At a drone's tail a defibrillator case, 140 mm wide, 54 mm thick, 145 mm high and 763 g, must ride safely at 3 g and lift straight up into a bystander's hand. From the midpoint between two M3 frame bolts at x = ±33, with y aft and z up from the lower frame plate's top, the holder fits between plates 38 mm apart that end at y = 5.5, with their corners cut off straight from x = ±36 there to x = ±52 at y = −6; a battery plug, 33 mm wide and centred on x = 0, hangs below them out to y = 3, and the ground lies at z = −161. It also carries a 25 mm strap over the case, whose two sewn ends each take an M3 bolt, a 16 mm stop button that faces whoever comes for the case, and the canopy's M4 screw, which comes down at (0, −53) onto a seat at z = 115; it works outdoors, and 20 are needed a year.

Cup, strap lugs, button panel and canopy support all meet here, so I print them as one piece in sintered PA12, with the back wall level in the machine so that the layers run along the wall. The cup's floor and the posts are loaded across the layers, but at 3 g the floor's root sees only about 2 MPa, even without the cup's sides (22 N at 27 mm, on a section 112 mm wide and 4 mm thick), and sintered PA12 bears some 40 MPa that way.

Two 12 mm square posts fill the gap between the frame plates. At 3 g the case weighs 22 N and hangs 37 mm behind the bolts: 0.8 N m, or about 21 N top and bottom over the posts' 38 mm.

The cup has 1 mm of play at each side and 2 mm behind, so the case never jams. Its sides are only 18 mm high, but the rear wall rises 45 mm and keeps the case upright once the strap is open. Two openings in the floor drain rain.

The back wall is 4 mm thick, with four ribs. An ear on the right holds the button, and a 6 mm strut reaches forward to a boss with a threaded insert for the canopy.

The model, in CadQuery:

```python
"""Defibrillator holder. Wall, cup and the canopy's strut, on two posts between the plates. The brief's datum lies at (0, 51, 161) here; the axes point the same way."""

import cadquery as cq

ARM_Z = 180  # halfway between the frame plates
M3_HOLE = 3.4
PLATE_T, FRAME_GAP = 2, 38
FLOOR_Z = ARM_Z - FRAME_GAP / 2  # top of the lower plate
DECK_Z = ARM_Z + FRAME_GAP / 2 + PLATE_T  # top of the upper plate
BUTTON_X = -86
BUTTON_Z = 226
BUTTON_THREAD = 16
BUTTON_HEAD = 18
AED_W = 140
AED_T = 54
AED_H = 145
AED_Y = 61
AED_Z = 115
HOLDER_WALL, CUP_WALL, CUP_PLAY, CUP_SIDE, CUP_REAR, CUP_REAR_HALF = 4, 2.5, 1, 18, 45, 42
HOLDER_HALF, HOLDER_SHOULDER, HOLDER_RIBS = 56, 214, (-52, -44, 44, 52)
HOLDER_BOLTS, HOLDER_POST = [(33, 51), (-33, 51)], 12
STRAP_EYE = (123, 155)
TONGUE_EYE = (57.5, 244)
LUG_D = 10
LUG_T = 6
LUG_X = 19.5
CANOPY_SCREW_Y = -2
BRACKET_Z = 276


def both_sides(half):
    """An outline that is symmetric about x = 0, from its left half."""
    return [*half, *[(-x, y) for x, y in reversed(half)]]


def upright(y=0):
    """A workplane with the product's x and z, whose normal is -y."""
    return cq.Workplane("XZ", origin=(0, y, 0))


def case_plan(grow=0):
    """The defibrillator case from above."""
    return (
        cq.Sketch()
        .push([(0, AED_Y + AED_T / 2)])
        .rect(AED_W + 2 * grow, AED_T + 2 * grow)
        .reset()
        .vertices()
        .fillet(10 + grow)
    )


back, bottom, rear = AED_Y - HOLDER_WALL, AED_Z - HOLDER_WALL, AED_Y + AED_T + 2 * CUP_PLAY
neck, notch, ear = TONGUE_EYE[1] - 16, TONGUE_EYE[1] - LUG_D / 2, BUTTON_HEAD / 2 + 4

cup = (
    cq.Workplane("XY", origin=(0, CUP_PLAY, bottom))
    .placeSketch(case_plan(CUP_PLAY + CUP_WALL))
    .extrude(HOLDER_WALL + CUP_SIDE)
)

# the high rear wall keeps the case upright while the strap is open
rear_wall = (
    upright(rear + CUP_WALL)
    .polyline(both_sides([(HOLDER_HALF, AED_Z), (HOLDER_HALF, AED_Z + CUP_SIDE), (CUP_REAR_HALF, AED_Z + CUP_REAR)]))
    .close()
    .extrude(CUP_WALL)
)

lug = (
    cq.Workplane("YZ")
    .pushPoints([STRAP_EYE, TONGUE_EYE])
    .circle(LUG_D / 2)
    .extrude(LUG_T / 2, both=True)
    .polyline([(rear + 1, STRAP_EYE[1] - 22), (STRAP_EYE[0] + LUG_D / 2, STRAP_EYE[1]), (rear + 1, STRAP_EYE[1])])
    .close()
    .extrude(LUG_T / 2, both=True)
    .polyline([(TONGUE_EYE[0] - LUG_D / 2, TONGUE_EYE[1]), (back, neck), (AED_Y, neck), (AED_Y, TONGUE_EYE[1])])
    .close()
    .extrude(LUG_T / 2, both=True)
)

wall = (
    upright(AED_Y)
    .polyline(both_sides([(HOLDER_HALF, bottom), (HOLDER_HALF, HOLDER_SHOULDER), (LUG_X, neck), (LUG_X, notch)]))
    .close()
    .extrude(HOLDER_WALL)
    .polyline([(-LUG_X, neck), (BUTTON_X, BUTTON_Z + ear), (BUTTON_X, BUTTON_Z - ear), (-HOLDER_HALF, DECK_Z)])
    .close()
    .extrude(HOLDER_WALL)
    .pushPoints([(BUTTON_X, BUTTON_Z)])
    .circle(ear)  # the stop button faces whoever comes for the case
    .extrude(HOLDER_WALL)
    .pushPoints([(BUTTON_X, BUTTON_Z)])
    .circle(BUTTON_THREAD / 2 + 0.2)
    .cutBlind(HOLDER_WALL)
)

rib = (
    cq.Workplane("YZ")
    .polyline([(AED_Y, bottom), (AED_Y, HOLDER_SHOULDER - 2), (back - 4, HOLDER_SHOULDER - 2), (back - 4, AED_Z + 15), (back, bottom)])
    .close()
    .extrude(CUP_WALL / 2, both=True)
)

holder = cup.union(rear_wall).union(wall)
for side in (1, -1):
    holder = holder.union(lug.translate((side * (LUG_X - LUG_T / 2), 0, 0)))
for x in HOLDER_RIBS:
    holder = holder.union(rib.translate((x, 0, 0)))

case = cq.Workplane("XY", origin=(0, CUP_PLAY, AED_Z)).placeSketch(case_plan(CUP_PLAY)).extrude(AED_H)
eyes = (
    cq.Workplane("YZ")
    .pushPoints([STRAP_EYE, TONGUE_EYE])
    .circle(M3_HOLE / 2)
    .extrude(1.5 * LUG_X, both=True)
)
# light, and lets the rain out
windows = (
    cq.Workplane("XY", origin=(0, AED_Y + AED_T / 2, bottom))
    .pushPoints([(-32, 0), (32, 0)])
    .rect(48, 34)
    .extrude(HOLDER_WALL)
    .edges("|Z")
    .fillet(6)
)
holder = holder.cut(case).cut(eyes).cut(windows)

posts = (
    cq.Workplane("XY", origin=(0, 0, FLOOR_Z))
    .pushPoints(HOLDER_BOLTS)
    .rect(HOLDER_POST, HOLDER_POST)
    .pushPoints(HOLDER_BOLTS)
    .circle(M3_HOLE / 2)
    .extrude(FRAME_GAP)
    .edges("<Y and |X")
    .chamfer(1)  # the posts' lead-in
)

strut = (
    cq.Workplane("YZ")
    .polyline([
        (back + 1, DECK_Z + 1), (back + 1, notch - 1), (back - 11, notch - 1),
        (CANOPY_SCREW_Y + 14, BRACKET_Z), (CANOPY_SCREW_Y, BRACKET_Z), (CANOPY_SCREW_Y, BRACKET_Z - 10),
        (back - 29, neck), (back - 13, HOLDER_SHOULDER + 2), (back - 5, DECK_Z + 1),
    ])
    .close()
    .extrude(3, both=True)
)
screw = cq.Workplane("XY", origin=(0, CANOPY_SCREW_Y, BRACKET_Z))
strut = (
    strut.union(screw.circle(5.5).extrude(-12))
    .cut(screw.circle(2.5).extrude(-6))  # M4 heat-set insert
    .cut(screw.circle(2.2).extrude(-12))
)

result = holder.union(posts).union(strut)
```
